On a table that steps patients' legs, each foot is strapped to a plate with an upright behind the heel. Many patients can't feel their feet, so the heel needs a soft rest.

- The upright is flat, 100 mm wide, and its metal edge ends 91 mm above the sole's surface.
- The pad stands on the sole and is glued to the upright's front.
- The heel presses and rubs on it at every step, up to 80 steps a minute for both feet together.
- Neither the upright's top edge nor any corner may touch the skin.
- It must be cheap to renew. 200 a year.

The hazard is the metal edge, 91 mm up, at the height of the Achilles tendon. I make the pad 115 mm high, so it stands 24 mm above that edge and keeps it off the skin.

It is 100 mm wide, the full width of the upright, and 10 mm thick. All four corners are rounded to 15 mm, which leaves no point to dig in or peel away.

The shape is a flat blank in padded fabric, cut with a simple die. It has no holes or fastenings of its own, and a worn one is replaced by another blank.

The model, in CadQuery:

```python
"""Heel pad, drawn lying on its back: y runs up from the sole, z forward from the upright."""

import cadquery as cq

HEEL_H = 100

result = (
    cq.Workplane("XY")
    .box(100, HEEL_H + 15, 10, centered=(True, False, False))
    .edges("|Z")
    .fillet(15)
)
```
